We need the middle body of a servo motor. It grips the wound stator, takes its 22 N m and its heat, and joins two end pieces whose faces are 148 mm apart.

Take z from the front face, x and y from the shaft axis.
- Stator: steel, 120 mm (+0.06/-0.05), z = 13 to 93.5, put in from the front. A tab 4 mm wide stands 2 mm proud at -30° from x.
- Front spigot: 119.85 mm, 12.5 mm long, entered after the stator. Rear spigot: 117.98 mm, 3 mm long.
- M6 screws reach 15 mm in. Front: (-36, 58), (-58, -36), (36, -58), (58, 36). Rear: (±36, ±58).
- 4 mm dowels, 5 mm deep: front (36, 58), rear (58, 36).
- Bolt heads of 13 mm pass outside, on the diagonals at 72.5 mm radius.

The pocket is 145 mm square. The seat reaches 100 °C. 4,000 a year.

The section can stay the same from end to end, so this is a 6063-T6 extrusion, sawn and bored. Its outside is 129 mm square with hollowed corners, which clear the bolt heads by about 1.3 mm.

The front bore is 119.8 mm, 0.2 mm under the stator, which is dropped in with the housing hot. By 100 °C aluminium outgrows steel by 120 × 11.5e-6 × 80 = 0.11 mm, so the nominal fit stays tight, and the loosest, 0.13 mm, just does. The wall on the flats is 4.6 mm. The shrunk stator also widens the front mouth by about 0.07 mm, to 119.87 mm, so the 119.85 mm spigot then enters with 0.02 mm of play.

Behind the stack the bore drops to 118 mm. That leaves a 0.9 mm shoulder at z = 93.5 as the stator's stop, and also takes the rear spigot. Both bores are cut in one chucking, so the end pieces line up.

A groove 4.3 mm wide, part of the extrusion, guides the tab. The M6 threads are 19 mm deep, and the dowel holes are 3.98 mm for a press fit.

CAD program (CadQuery, mm):

```python
"""Housing."""

import cadquery as cq

FRAME = 130
HOLLOW_AT = 42  # walls of the corner hollows, from the axis, on the 130 mm end pieces; 41.5 on the housing
HOLLOW_R = 14
EDGE_R = 3.5
TIE_AT = (36, 58)  # M6 screws that tie the end pieces to the housing
TIE_D = 6
TIE_THREAD_L = 19
FRONT_TIES = [(-TIE_AT[0], TIE_AT[1]), (-TIE_AT[1], -TIE_AT[0]), (TIE_AT[0], -TIE_AT[1]), (TIE_AT[1], TIE_AT[0])]
REAR_TIES = [(a * TIE_AT[0], b * TIE_AT[1]) for a, b in ((1, 1), (-1, 1), (-1, -1), (1, -1))]
DOWEL_D = 4
DOWEL_HOLE_L = 6
FRONT_DOWEL, REAR_DOWEL = TIE_AT, TIE_AT[::-1]
FLANGE_T = 18
HOUSING_W, HOUSING_L = 129, 148
HOUSING_X = FLANGE_T
REAR_SEAT_D = 118  # bore behind the stator's shoulder
STATOR_D = 120
SHRINK = 0.2  # the housing's bore is so much under the stator, and stays tight to 165 C at nominal size, to about 115 C at the loosest
SHEET_T, SHEETS = 0.35, 230
STACK_L = SHEET_T * SHEETS
STACK_X = 31
STACK_END_X = STACK_X + STACK_L
TAB_W, TAB_H, TAB_ANGLE, TAB_PLAY, TAB_R = 4, 2, -30, 0.3, 0.5  # each sheet's key, in a groove of the extrusion


def frame_body(width, length):
    """The square of the frame, with its corners hollowed for the mounting bolts."""
    inset = (FRAME - width) / 2
    across = 2 * (HOLLOW_AT - inset)
    return (
        cq.Workplane("XY")
        .box(width, across, length, centered=(True, True, False))
        .union(cq.Workplane("XY").box(across, width, length, centered=(True, True, False)))
        .edges("|Z")
        .filter(lambda e: max(abs(e.Center().x), abs(e.Center().y)) < width / 2 - 0.01)
        .fillet(HOLLOW_R + inset)
        .edges("|Z")
        .filter(lambda e: max(abs(e.Center().x), abs(e.Center().y)) > width / 2 - 0.01)
        .fillet(EDGE_R - inset)
    )


FRONT_SEAT_D = STATOR_D - SHRINK
SHOULDER_Z = STACK_END_X - HOUSING_X
HOUSING_BORE = [(FRONT_SEAT_D + 2, 0), (FRONT_SEAT_D, 1), (FRONT_SEAT_D, SHOULDER_Z), (REAR_SEAT_D, SHOULDER_Z),
                (REAR_SEAT_D, HOUSING_L - 1), (REAR_SEAT_D + 2, HOUSING_L)]

# the groove that guides the stator in
groove = (
    cq.Workplane("XY")
    .box(2 * (2 * TAB_H + TAB_PLAY), TAB_W + TAB_PLAY, HOUSING_L, centered=(True, True, False))
    .edges("|Z")
    .fillet(TAB_R)
    .translate((STATOR_D / 2 - TAB_H, 0, 0))
    .rotate((0, 0, 0), (0, 0, 1), TAB_ANGLE)
)

bore = (
    cq.Workplane("XZ")
    .polyline([(d / 2, z) for d, z in [(0, 0), *HOUSING_BORE, (0, HOUSING_L)]])
    .close()
    .revolve(360, (0, 0), (0, 1))
)

housing = frame_body(HOUSING_W, HOUSING_L).cut(groove).cut(bore)
for level, way, ties, dowel in ((0, 1, FRONT_TIES, FRONT_DOWEL), (HOUSING_L, -1, REAR_TIES, REAR_DOWEL)):
    end = cq.Workplane("XY", origin=(0, 0, level))
    housing = housing.cut(end.pushPoints(ties).circle(TIE_D / 2).extrude(way * TIE_THREAD_L))
    housing = housing.cut(end.pushPoints([dowel]).circle((DOWEL_D - 0.02) / 2).extrude(way * DOWEL_HOLE_L))

result = housing
```
